- Last gear of a toy's gearbox; it turns a road wheel and holds it on.
- Datum: inner face of the nylon gear cover, z outward. The cover's bearing is a 5.8 mm bore, z 0 to 4.
- Driven by a nylon pinion: 9 teeth, module 0.3, 20°, shift +0.4, centres 5.25 mm, z -2.15 to -0.15. Ratio 26:9.
- Another gear on the same axis ends at z -1.95. It turns on a steel pin, 1.5 x 6.8 mm, which this part must carry from z -6.15.
- Wheel hub: bore 5.65 mm with two flats 4.45 mm apart, z 4.1 to 6.9. A 2 x 6 mm screw comes through its floor, head at z 7.9.
- Loads: 5.6 mN m, 513 rpm, and a 50 N outward pull on the wheel.
- 200,000 a year, greased, indoors.

Gear and shaft are a single acetal moulding: there is no joint between them to slip, and acetal runs well in the nylon bore.

The 26-tooth wheel is 1.45 mm wide, all of it in mesh. A 6.7 mm collar keeps its teeth off the cover. In a 50 N pull this collar bears on π/4 × (6.7² - 5.8²) = 8.9 mm², about 5.6 MPa.

The journal is 5.6 mm, with 0.2 mm of play. Beyond the bearing, two flats 4.4 mm apart drive the hub. The end has a 1.6 mm pilot hole in which the screw forms about 3 mm of full thread. From the other end the steel pin is pressed into a 1.46 mm hole and bottoms there, with 0.7 mm of plastic left between the two holes. The gate lies in a 0.4 mm well in the inner face.

The model, in CadQuery:

```python
"""Output gear. The last wheel and the shaft in one: a thrust collar, a journal, and two flats and a screw hole for the rim. The axle pin bottoms in its other end.

Here z = 0 is the toothed wheel's inner face, 1.75 inboard of the cover's inner face, and z points outward.
Names in _X are places along the axle from the toy's centre plane; the cover's inner face is at 13.8.
"""

import math
import cadquery as cq

FIT = 0.1  # what a moulded size may stray
GRIP = 0.04  # of a pin or peg that is pressed into plastic
LEAD = 0.3  # lead-in chamfers
MODULE, PRESSURE_ANGLE, SHIFT, BACKLASH = 0.3, 20, 0.4, 0.05
WHEEL_TOOTH = (1.2, 1.25)  # addendum and dedendum in modules: long, for a contact ratio of 1.55, and of 1.1 with all play in the bores taken up
STAGES = [(9, 38), (12, 23), (9, 26)]  # the first and the last wheel are on the axle's line
OUTPUT_W = 1.45
GATE_WELL_D, GATE_WELL_H, GATE_RADII = 1.3, 0.4, (2.4, 2, 2.2)
OUTPUT_X = 12.05
ROOF_X = (10.4, 11.95, 13.8)  # inside the cover, over each stage
SHAFT_D = 5.6
SHAFT_FLATS = 4.4
SHAFT_END_X = 20.7
BEARING_END_X = 17.8
AXLE_PIN_D, AXLE_PIN_L, AXLE_PIN_X = 1.5, 6.8, 7.65
WHEEL_SCREW_L = 6
WHEEL_SCREW_PILOT = 1.6
WEB_X = BEARING_END_X + FIT
HUB_END_X = 21.7


def polar(r, degrees):
    return r * math.cos(math.radians(degrees)), r * math.sin(math.radians(degrees))


def teeth(count, shift):
    """Involute spur teeth of a wheel, the first one on the x axis; the backlash comes off the wheels."""
    alpha = math.radians(PRESSURE_ANGLE)
    pitch_r = MODULE * count / 2
    thinner = BACKLASH / 2 / pitch_r
    base_r = pitch_r * math.cos(alpha)
    root_r = pitch_r + MODULE * (shift - WHEEL_TOOTH[1])
    tip_r = pitch_r + MODULE * (shift + WHEEL_TOOTH[0])

    def half_angle(r):
        a = math.acos(base_r / max(r, base_r))
        return math.degrees((math.pi / 2 + 2 * shift * math.tan(alpha)) / count - thinner + math.tan(alpha) - alpha - math.tan(a) + a)

    radii = [root_r + (tip_r - root_r) * k / 4 for k in range(5)]
    step = 360 / count
    outline = cq.Workplane("XY").moveTo(*polar(root_r, -half_angle(root_r)))
    for k in range(count):
        mid = step * k
        rising, falling = ([polar(r, mid + hand * half_angle(r)) for r in radii] for hand in (-1, 1))
        outline = (
            outline.spline(rising[1:], includeCurrent=True)
            .lineTo(*falling[-1])
            .spline(falling[-2::-1], includeCurrent=True)
            .lineTo(*polar(root_r, mid + step - half_angle(root_r)))
        )
    return outline.close()


def bore(diameter, mouth, end, lead=LEAD):
    """A hole along z, chamfered at its mouth."""
    r, way = diameter / 2, math.copysign(1, end - mouth)
    return (
        cq.Workplane("XZ")
        .polyline([(0, mouth), (r + lead, mouth), (r, mouth + way * lead), (r, end), (0, end)])
        .close()
        .revolve(360, (0, 0), (0, 1))
    )


collar, journal_end, end = ROOF_X[2] - FIT - OUTPUT_X, WEB_X - OUTPUT_X, SHAFT_END_X - OUTPUT_X

thrust_collar = (
    cq.Workplane("XY", origin=(0, 0, OUTPUT_W))
    .circle((MODULE * (STAGES[2][1] - 2 * SHIFT - 2 * WHEEL_TOOTH[1]) - FIT) / 2)
    .extrude(collar - OUTPUT_W)
)
shaft = (
    cq.Workplane("XY", origin=(0, 0, collar))
    .circle(SHAFT_D / 2)
    .extrude(end - collar)
    .faces(">Z")
    .chamfer(LEAD)
)
flats = (
    cq.Workplane("XY", origin=(0, 0, journal_end - FIT))
    .rarray(SHAFT_FLATS + SHAFT_D, 1, 2, 1)
    .rect(SHAFT_D, 2 * SHAFT_D)
    .extrude(end)
)
gate_well = (
    cq.Workplane("XY", origin=(GATE_RADII[2], 0, 0))
    .circle(GATE_WELL_D / 2)
    .extrude(GATE_WELL_H)
    .faces(">Z")
    .chamfer(0.1)
)

result = (
    teeth(STAGES[2][1], -SHIFT)
    .extrude(OUTPUT_W)
    .union(thrust_collar)
    .union(shaft)
    .cut(flats)
    .cut(bore(AXLE_PIN_D - GRIP, 0, AXLE_PIN_X + AXLE_PIN_L - OUTPUT_X, 0.15))
    .cut(bore(WHEEL_SCREW_PILOT, end, HUB_END_X - WHEEL_SCREW_L - 0.55 - OUTPUT_X))
    .cut(gate_well)
)
```
